A dark, glossy pane is to close the opening in the front of a measuring machine's hood, against dust and hands. Sixty are needed a year. Heights z are from the beam's middle, x is forward from the spindle's axis, and y is across. The opening has its lower tip at z 101, shoulders at y ±93, z 270, and top corners at y ±58, z 1037. The ABS shell round it is crowned by 17 mm across its width. Its middle lies at x 161, 136 and 120 at z 57, 265 and 1059, where its half width is 127, 124 and 89. Its side edges are rounded by 10 mm, and its top edge, near z 1067, by 6 mm. The pane sits on the outside and no fastener may show.

The shell is curved both ways, so a flat sheet would gape. The pane is tinted acrylic, 2 mm thick, formed hot over a copy of the hood's front and then routed to outline. It follows the surface with a 0.1 mm gap for glue, which leaves no screws in sight.

It laps over the opening by about 22 mm all round, a wide band for the glue. Its outline repeats the opening's: a point below, shoulders at z 265 and a narrower top at z 1059. It is about 1000 mm high and 229 mm wide at the shoulders.

The outer edge stops 9 mm inside the shell's sides. The 10 mm corner rounding begins about 7 mm from the side, so the whole edge lies on the smooth crown. The top likewise stays below the rounded rim. Corners have a 2 mm radius.

CAD program (build123d, mm):

```python
"""Hood window."""

import functools
import math
from build123d import *

Z = Vector(0, 0, 1)
Z_BUFFER = 10
SPINDLE_L = 1211
LOW_PAD_RIM = -185
SPINDLE_UP = LOW_PAD_RIM - 1  # where the spindle's end stands at the top stop: it still covers the lower pads
SPINDLE_CAP_T = 10
TOWER_CAP_T = 12
TOWER_CAP_Z = SPINDLE_UP + SPINDLE_L + SPINDLE_CAP_T + Z_BUFFER
HOOD_T, HOOD_BOTTOM, HOOD_WAIST, HOOD_EDGE = 3, -201, 252, 6
HOOD_TOP_POST_L = 10
HOOD_TOP = TOWER_CAP_Z + TOWER_CAP_T + HOOD_TOP_POST_L + HOOD_T
HOOD_ROWS = [(-300, 149, 132), (-30, 149, 132), (100, 141, 132), (HOOD_WAIST, 118, 129), (HOOD_TOP, 103, 93)]  # height, front crease, half width at the seam
HOOD_CROWN = 17
HOOD_CORNER = 10
HOOD_DRAFT = 1.3
SEAM_X = -85
WINDOW_T = 2
WINDOW_TIP = 57
WINDOW_SHOULDER = 265
WINDOW_EDGE = 9
GLUE = 0.1


def outline(points, radius=0, plane=Plane.XY):
    """A polygon on a plane; a third number at a corner, or else radius, rounds it."""
    with BuildSketch() as shape:
        Polygon(*[p[:2] for p in points], align=None)
        for p in points:
            if r := (p[2] if len(p) > 2 else radius):
                fillet(shape.vertices().sort_by_distance((p[0], p[1], 0))[0], r)
    face = shape.face()
    return plane * (face if face.normal_at().Z > 0 else -face)


def level(z):
    """Sketches in x and y that rise along z."""
    return Plane.XY.offset(z)


def across(x):
    """Sketches in y and z that rise along x."""
    return Plane.YZ.offset(x)


def hood_row(z, blend=50):
    """Front crease and half width at height z, blended from row to row."""
    if blend:
        near = [hood_row(z + blend * k / 8, 0) for k in range(-8, 9)]
        return [sum(column) / len(near) for column in zip(*near)]
    (z0, *a), (z1, *b) = next(((p, q) for p, q in zip(HOOD_ROWS, HOOD_ROWS[1:]) if z <= q[0]), HOOD_ROWS[-2:])
    return [u + (v - u) * (z - z0) / (z1 - z0) for u, v in zip(a, b)]


def hood_half(z, x):
    return hood_row(z)[1] - (x - SEAM_X) * math.tan(math.radians(HOOD_DRAFT))


def hood_section(z, inset, rear=SEAM_X - 15):
    """Flat drafted sides and a crowned front."""
    crease = hood_row(z)[0]
    half, back = hood_half(z, crease), hood_half(z, rear) - inset
    radius = (half**2 + HOOD_CROWN**2) / (2 * HOOD_CROWN)
    corner = (crease + HOOD_CROWN - radius + math.sqrt((radius - inset) ** 2 - (half - inset) ** 2), half - inset)
    with BuildSketch(level(z)) as section:
        with BuildLine():
            Polyline(corner, (rear, back), (rear, -back), (corner[0], -corner[1]))
            ThreePointArc((corner[0], -corner[1]), (crease + HOOD_CROWN - inset, 0), corner)
        make_face()
        fillet(section.vertices().group_by(Axis.X)[-1], HOOD_CORNER - inset)
    return section.sketch.face()


def roof(x, z, way):
    """Cuts a top through that point, which falls by the draft along way."""
    split(bisect_by=Plane((x, 0, z), z_dir=Z.rotate(Axis.Y, way * HOOD_DRAFT)), keep=Keep.BOTTOM)


@functools.cache
def hood_front_body(inset):
    heights = [HOOD_BOTTOM - 20 + (HOOD_TOP - HOOD_BOTTOM + 40) * k / 23 for k in range(24)]
    with BuildPart() as body:
        loft([hood_section(z, inset) for z in heights])
        roof(0, HOOD_TOP - inset, 1)
        fillet([e for e in body.edges() if e.center().Z > HOOD_TOP - 20 and e.center().X > SEAM_X], HOOD_EDGE - inset)
    return body.part


def window_outline(lap):
    """The dark window narrows to a point below; lap smaller all round, it is the opening behind it."""
    half = [hood_half(z, hood_row(z)[0]) - WINDOW_EDGE - lap for z in (WINDOW_SHOULDER, HOOD_TOP)]
    top, r = HOOD_TOP - HOOD_EDGE - 5 - lap, 2 + lap / 4
    side = [(half[0], WINDOW_SHOULDER + lap / 4, r), (half[1], top, r)]
    return [(0, WINDOW_TIP + 2 * lap, r), *side, *[(-y, z, r) for y, z, r in side[::-1]]]


with BuildPart() as pane:
    extrude(outline(window_outline(0), 0, across(80)), 100)
    add(hood_front_body(-GLUE - WINDOW_T), mode=Mode.INTERSECT)
    add(hood_front_body(-GLUE), mode=Mode.SUBTRACT)

result = pane.part
```
